Two upright rails flank a plug-in radio on the front of a rover controller; at two per box that makes 1,000 a year. Take the rail's foot on the face of the acrylic front wall as datum. The wall is 3 mm thick and has two slots for each rail, 10.3 x 3.3 mm, centred 9 and 26 mm up. The radio stands between the rails on a 3 mm floor level with their feet. It slides out upward, its bent pins reach 45 mm up and 7 mm out from the wall, and they should be shielded from side knocks. An acrylic strap lies across the front edges of both rails from 21 to 31 mm up, and in a crash presses each with 25 N toward the wall.

The pins set both main sizes. At 8.5 mm deep the rail stands 1.5 mm further out than the pins, and at 45 mm high it ends level with their tips. A strap across the front edges therefore leaves the radio free to slide.

It is a flat strip of 3 mm acrylic, laser cut, which cements to the wall, floor and strap. Two tabs, 10 mm long and 3 mm deep, go through the wall's slots with 0.3 mm of play and end flush inside. They set the rail's height and keep it upright while the cement dries.

The crash load runs edgewise: 25 N over the strap's 10 x 3 mm contact is 0.8 MPa. With both faces plain, the same piece serves left and right.

The model, in CadQuery:

```python
"""Cradle rail."""

import cadquery as cq

SHEET = 3
TAB = 10
CHANNEL_D = 8.5
RAIL_H = 45
RAIL_TABS = (9, 26)  # from the rail's foot

rail = cq.Workplane("XY").box(CHANNEL_D, RAIL_H, SHEET, centered=False).translate((-CHANNEL_D, 0, 0))
tabs = (
    cq.Workplane("XY")
    .pushPoints([(SHEET / 2, y) for y in RAIL_TABS])
    .rect(SHEET, TAB)
    .extrude(SHEET)
)

result = rail.union(tabs)
```
